Floor of a six-rotor drone's hub; 100 a year. Datum: the centre, angles from +x, mm.
- Arms at 30° and every 60° on: socket fronts at R = 185 (164 at 90° and 270°); M4 screws at R−6 and R−22, ±19 across; a 6 mm dowel at R−14, pushing up to 4.1 kN in the plate's plane; M4 bolts at radius 96, ±25 across.
- Legs: M4 at x ±49.5 and ±80.5, y ±104.3 and ±118.3.
- M3 posts: radius 174.3 at 0° and 180°, 170.3 at 60°, 120°, 240° and 300°; power-board posts at radius 52 on those last four angles.
- Current sensor: M3 at (124, −9) and (152, −9). Cable bushes for 12 mm holes at (138, ±9).
- The canopy's inner faces stand 187, 192, 183 and 171 out at 0°, 30°, 60° and 90°, symmetrically.

The 120 mm power board above is live and needs air; fingers must stay out.

The hard case is the dowel: 4.1 kN on a 6 mm pin. In 3 mm sheet that is 4,100 / (6 × 3) = 228 MPa of bearing pressure, which 6061-T6 stands. So I use flat 3 mm sheet and cut it by laser, with no tool to pay for.

The outline is twelve-sided like the canopy, with its faces 180, 185, 176 and 164 mm out. That puts the edge flush with the socket fronts and leaves about 7 mm to the canopy. The corners are rounded to 10 mm.

A laser-cut hole is too loose for a dowel that must take the arm's moment with hardly any play, so those six are reamed to 6.05 mm. The screws clamp, and get plain clearance holes of 4.5 and 3.4 mm.

For air, twelve 8 mm holes lie on a 30 mm radius under the board. A finger doesn't pass them.

The model, in build123d:

```python
"""Lower plate."""

import math
from collections import namedtuple
from build123d import *

ARM_ANGLES = (30, 90, 150, 210, 270, 330)  # from +x, which runs along the skids
ARM_Z = 665  # height of the arm tubes' axes
PITCH = {3: 0.5, 4: 0.7, 5: 0.8, 6: 1}  # ISO 261 coarse threads
CLEARANCE = {3: 3.4, 4: 4.5, 5: 5.5, 6: 6.6}  # ISO 273 medium holes
REAM_STOCK, REAM_ROOM = 0.2, 0.6  # the drill is this much smaller than the reamer, and goes this much deeper
PIN_PLAY = 0.05
APOTHEM = {0: 185, 30: 190, 60: 181, 90: 169}  # the twelve faces at the shoulder, by their direction
SHOULDER_Z = 42
CANOPY_WALL = 1.9
CANOPY_DRAFT = 3
CANOPY_SCREW_Z = -19
PLATE_T, HUB_H, PLATE_INSET, PLATE_CORNER_R = 3, 54, 5, 10
HUB_FACE = HUB_H / 2  # the plates' inner faces lie this far above and below the arms' axes
DRAIN_D, DRAIN_R, DRAINS = 8, 30, 12  # air for the board, too small for a finger
SOCKET_SCREW_X = (-6, -22)
SOCKET_SCREW_Y = 19
SOCKET_DOWEL = (6, 12)
SOCKET_DOWEL_X = -14
ROOT_CLAMP_R = 96
ROOT_BOLT_Y = 25
POST_ANGLES = range(0, 360, 60)
POST_BACK = 12
GROMMET_HOLE = 12
MAIN_LEAD_X, MAIN_LEAD_Y = 138, 9
SENSOR_SCREW_X = 14
BOARD_POST_R, BOARD_POST_ANGLES = 52, (60, 120, 240, 300)
LEG_X = 65
LEG_SPLAY = 22
SKID_Y = 361
FOAM_D = 34
SKID_Z = FOAM_D / 2
LEG_SCREW = (15.5, 7)
LOW = (Align.CENTER, Align.CENTER, Align.MIN)
DOWN = (0, 0, -1)
SIDES = (1, -1)


def sin(degrees):
    return math.sin(math.radians(degrees))


def cos(degrees):
    return math.cos(math.radians(degrees))


def tan(degrees):
    return math.tan(math.radians(degrees))


def polar(radius, angle, across=0):
    return radius * cos(angle) - across * sin(angle), radius * sin(angle) + across * cos(angle)


def aim(point, way):
    """A place at point whose z axis looks along way."""
    return Plane(origin=point, z_dir=way).location


Drilled = namedtuple("Drilled", "at way d depth kind blind", defaults=("drill", False))


def drill(holes):
    for d, depth, kind, blind in dict.fromkeys(hole[2:] for hole in holes):
        with Locations(*[aim(hole.at, hole.way) for hole in holes if hole[2:] == (d, depth, kind, blind)]):
            Cylinder((CLEARANCE[d] if kind == "sink" else d) / 2, depth, align=LOW, mode=Mode.SUBTRACT)
            if kind == "sink":
                Cone(1.12 * d, d / 2, 0.62 * d, align=LOW, mode=Mode.SUBTRACT)
            if kind == "tap" and blind:
                Cylinder((d - PITCH[d]) / 2, depth + 2 * PITCH[d], align=LOW, mode=Mode.SUBTRACT)
            if kind == "ream" and blind:
                Cylinder(round(d - REAM_STOCK, 1) / 2, depth + REAM_ROOM, align=LOW, mode=Mode.SUBTRACT)


def apothem(angle):
    return APOTHEM[min(angle % 180, 180 - angle % 180)]


def skirt_r(angle, z):
    """How far the outside of the skirt stands from the centre."""
    return apothem(angle) + (SHOULDER_Z - z) * tan(CANOPY_DRAFT)


def twelve_sides(inset):
    corners = []
    for angle in range(0, 360, 30):
        this, following = apothem(angle) - inset, apothem(angle + 30) - inset
        corners.append(polar(this, angle, (following - this * cos(30)) / sin(30)))
    return corners


def socket_r(angle):
    return apothem(angle) - PLATE_INSET


def post_r(angle):
    return skirt_r(angle, CANOPY_SCREW_Z) - CANOPY_WALL * cos(CANOPY_DRAFT) - POST_BACK


def leg_y(z):
    return SKID_Y - (z - SKID_Z) * tan(LEG_SPLAY)


def plate_holes(points, d, thickness=PLATE_T, kind="drill"):
    return [Drilled((x, y, thickness), DOWN, d, thickness, kind) for x, y in points]


LEG_TOP_Y = leg_y(ARM_Z - HUB_FACE - PLATE_T)
SOCKET_SCREWS = [polar(socket_r(angle) + x, angle, side * SOCKET_SCREW_Y) for angle in ARM_ANGLES for x in SOCKET_SCREW_X for side in SIDES]
ROOT_BOLTS = [polar(ROOT_CLAMP_R, angle, side * ROOT_BOLT_Y) for angle in ARM_ANGLES for side in SIDES]
POSTS = [polar(post_r(angle), angle) for angle in POST_ANGLES]
LEG_SCREWS = [(x * LEG_X + u * LEG_SCREW[0], y * LEG_TOP_Y + v * LEG_SCREW[1]) for y in SIDES for x in SIDES for u in SIDES for v in SIDES]
BOARD_POSTS = [polar(BOARD_POST_R, angle) for angle in BOARD_POST_ANGLES]
LOWER_WINDOWS = plate_holes([polar(DRAIN_R, 360 * k / DRAINS) for k in range(DRAINS)], DRAIN_D)
LOWER_GROMMETS = [(MAIN_LEAD_X, side * MAIN_LEAD_Y) for side in SIDES]
SENSOR_AT = LOWER_GROMMETS[1]
SENSOR_SCREWS = [(SENSOR_AT[0] + side * SENSOR_SCREW_X, SENSOR_AT[1]) for side in SIDES]
PLATE_DOWEL_HOLES = plate_holes([polar(socket_r(angle) + SOCKET_DOWEL_X, angle) for angle in ARM_ANGLES], SOCKET_DOWEL[0] + PIN_PLAY, kind="ream")
LOWER_PLATE_HOLES = plate_holes(SOCKET_SCREWS + ROOT_BOLTS + LEG_SCREWS, CLEARANCE[4]) + plate_holes(POSTS + BOARD_POSTS + SENSOR_SCREWS, CLEARANCE[3]) + plate_holes(LOWER_GROMMETS, GROMMET_HOLE)
holes = LOWER_WINDOWS + LOWER_PLATE_HOLES

with BuildPart() as plate:
    with BuildSketch() as outline:
        Polygon(*twelve_sides(PLATE_INSET), align=None)
        fillet(outline.vertices(), PLATE_CORNER_R)
    extrude(amount=PLATE_T)
    drill(holes + PLATE_DOWEL_HOLES)

result = plate.part
```
